When a character body is set on a robot's roof, its 2 x 8 header has to find a socket that nobody can see, and this part guides it there. From the top of the circuit board, the socket is 10.6 x 3 mm and 3.4 mm high, with solder tails 4.6 mm across at its foot; the roof's underside lies at 3.1 mm and its outer face at 6.9 mm, with a central opening of 12 x 8 mm. Bosses of 5 mm stand 9.3 mm to either side. The header has 0.4 mm pins at 1.27 mm pitch, 3 mm long, under a 10.2 x 3.4 x 2.5 mm body that hangs from the roof's outer face. It should need no fastener of its own; 50 a year.

Board and roof already face each other, so they can hold the part between them. A flange of 13.2 x 10 mm is wider than the opening and 3 mm high, which leaves 0.1 mm under the roof. It also clears the bosses by 0.2 mm.

Above it an 11.8 x 7.8 mm neck rises through the opening to 5.4 mm, 1.5 mm below the outer face. Its funnel narrows from 11 x 5.8 to 9.8 x 2.2 mm, so the pins arrive with about a quarter of a millimetre each way. The header's body still fits in the funnel's upper part, and the pins go 2 mm into the socket.

Underneath, a pocket takes the socket with 0.1 mm a side and flares at 45 degrees over the solder tails. That slope prints without support. I print it solid in PETG, standing on its flange, in fine layers for the sake of the throat.

The pocket is 3.5 mm deep, which gives the socket 0.1 mm of headroom, because it ends in a flat ledge 0.5 mm wide that prints over air and can sag. At 3.4 mm, just the socket's height, only the 0.1 mm under the roof could take that up. The deeper pocket leaves 0.1 mm of straight throat above it; any sag is trimmed off the ledge.

The model, in FreeCAD:

```python
"""Dock shroud. Stands over the dock socket, from the dock board up into the roof's opening."""

import FreeCAD as App
import Part
from FreeCAD import Vector

PLAY, CLOSE_PLAY = 0.2, 0.1
LEAD_IN = 0.3
SMALL_R = 1
WALL = 2
ROOF_Z = 57.5
CEILING_Z = ROOF_Z - WALL
OPENING = (12, 8)
DOCK_SOCKET = (10.6, 3)
DOCK_SOCKET_H = 3.4
DOCK_BOARD_TOP_Z = 52.4
SHROUD_FLANGE, SHROUD_FLARE, SHROUD_LAND = (13.2, 10), 1.6, 0.1
FUNNEL_THROAT, FUNNEL_MOUTH, FUNNEL_H = (9.8, 2.2), (11, 5.8), 1.8  # the throat leaves the header's pins 0.255 lengthwise and 0.265 across, each way


def centred_box(length, width, height):
    return Part.makeBox(length, width, height, Vector(-length / 2, -width / 2, 0))


def rectangle(length, width, z):
    x, y = length / 2, width / 2
    return Part.makePolygon([Vector(-x, -y, z), Vector(x, -y, z), Vector(x, y, z), Vector(-x, y, z), Vector(-x, -y, z)])


pocket, pocket_z = [side + PLAY for side in DOCK_SOCKET], DOCK_SOCKET_H + CLOSE_PLAY  # headroom, as the pocket's ledge can sag
throat_z = pocket_z + SHROUD_LAND
top_z = throat_z + FUNNEL_H

flange_h = CEILING_Z - DOCK_BOARD_TOP_Z - CLOSE_PLAY
flange = centred_box(*SHROUD_FLANGE, flange_h)
corners = [e for e in flange.Edges if abs(e.CenterOfMass.z - flange_h / 2) < 0.01]
flange = flange.makeFillet(SMALL_R, corners)
shroud = flange.fuse(centred_box(*[side - PLAY for side in OPENING], top_z)).removeSplitter()
long_top_edges = [e for e in shroud.Edges if abs(e.CenterOfMass.z - top_z) < 0.01 and abs(e.CenterOfMass.x) < 0.01]
shroud = shroud.makeChamfer(LEAD_IN, long_top_edges)

# Pocket for the socket, flared over its solder tails
half = [(pocket[1] / 2 + SHROUD_FLARE, 0), (pocket[1] / 2, SHROUD_FLARE), (pocket[1] / 2, pocket_z)]
outline = half + [(-y, z) for y, z in reversed(half)]
points = [Vector(-pocket[0] / 2, y, z) for y, z in outline]
profile = Part.Face(Part.makePolygon(points + points[:1]))
shroud = shroud.cut(profile.extrude(Vector(pocket[0], 0, 0)))

# Throat and funnel
shroud = shroud.cut(centred_box(*FUNNEL_THROAT, throat_z))
funnel = Part.makeLoft([rectangle(*FUNNEL_THROAT, throat_z), rectangle(*FUNNEL_MOUTH, top_z)], True)
shroud = shroud.cut(funnel)

result = shroud
Part.show(result)
```
